- Closes the front of a switchgear housing that stands on a cabinet's deck.
- Datum: the deck's top face and the housing's centre line.
- The housing's bent cover is 793 mm wide and 305 mm high outside, with 3.5 mm outer bend radii. This part is stitch-welded to its front edge and, along the bottom, to the deck.
- On the outside: a light bar, 670 mm long and 14 mm high, centred 150 mm above the deck. It has M4 threads at x = ±240 mm and its lead leaves at x = 305.
- On the inside: an upright plate with 8 kg of switchgear, 10 mm behind this part's front face. It stands on the deck and must be held at x = −200, 0 and 200 mm, 150 mm up, with M5 screws.
- Fume and dust must stay out.
- Quantity: 120 a year.

Since the switchgear plate stands on the deck, this front only keeps it upright, and 1.5 mm sheet is enough. I use DC01, laser-cut flat, because it is welded to a cover of the same kind. The blank is 793 × 305 mm with its upper corners rounded to 3.5 mm to follow the cover's bends.

All six holes lie on one line, 150 mm above the deck, so the 14 mm high light bar hides them and helps to keep dust out. Three of 7.1 mm take self-clinching standoffs, 10 mm long, for the switchgear plate. Two of 4.5 mm pass the bar's M4 screws from inside. One of 8 mm passes its lead. Left bare, that hole would chafe the lead, and fume would creep in behind the bar. So I have it filled round the lead with polyurethane sealant, from inside, before the switchgear plate goes in; the lead is held in the hole's middle until the sealant has set, clear of the edge. Silicone won't do, as its vapour fouls switch contacts in a shut housing. The welds leave the seams to cover and deck open between the stitches, where fume and dust would creep in too, so these are sealed all along at the same time, with the same sealant. No bead may stand more than 5 mm proud, as the switchgear plate leaves only 8.5 mm behind this sheet. No screw is left showing on the front.

The part in CadQuery (millimetres):

```python
"""Hood front. The origin is the cabinet's, on the floor: the deck's top face is z = 820, this part's front face is y = 760, and x = 0 is the housing's centre line."""

import cadquery as cq

CLEARANCE = {3: 3.4, 4: 4.5, 5: 5.5, 6: 6.6, 8: 9, 10: 11, 12: 13.5}
STANDOFF_HOLE = 7.1
WIDTH = 800
DECK = 820
HOOD_Y, HOOD_TOP = 760, 1125
SHEET = 1.5
BEND_R = 2
HOOD_W = WIDTH - 2 * (SHEET + BEND_R)
LIGHT_BAR_Z = 970
LIGHT_BAR_SCREWS = 480
LIGHT_BAR_LEAD = 305
GEAR_SCREWS = (-200, 0, 200)

LIGHT_BAR_PLACES = [(side * LIGHT_BAR_SCREWS / 2, LIGHT_BAR_Z) for side in (-1, 1)]

# once welded in, its seams are sealed all along from inside, with polyurethane
plate = (
    cq.Workplane("XZ", origin=(0, HOOD_Y, 0))
    .center(0, (DECK + HOOD_TOP) / 2)
    .rect(HOOD_W, HOOD_TOP - DECK)
    .extrude(-SHEET)
    .edges("|Y and >Z")
    .fillet(SHEET + BEND_R)
)
plate = (
    plate.faces("<Y")
    .workplane(origin=(0, HOOD_Y, 0))
    # behind the light bar
    .pushPoints([(x, LIGHT_BAR_Z) for x in GEAR_SCREWS])
    .hole(STANDOFF_HOLE)
    .pushPoints([(LIGHT_BAR_LEAD, LIGHT_BAR_Z)])
    .hole(8)  # filled round the bar's lead with the same sealant
    .pushPoints(LIGHT_BAR_PLACES)
    .hole(CLEARANCE[4])
)

result = plate
```
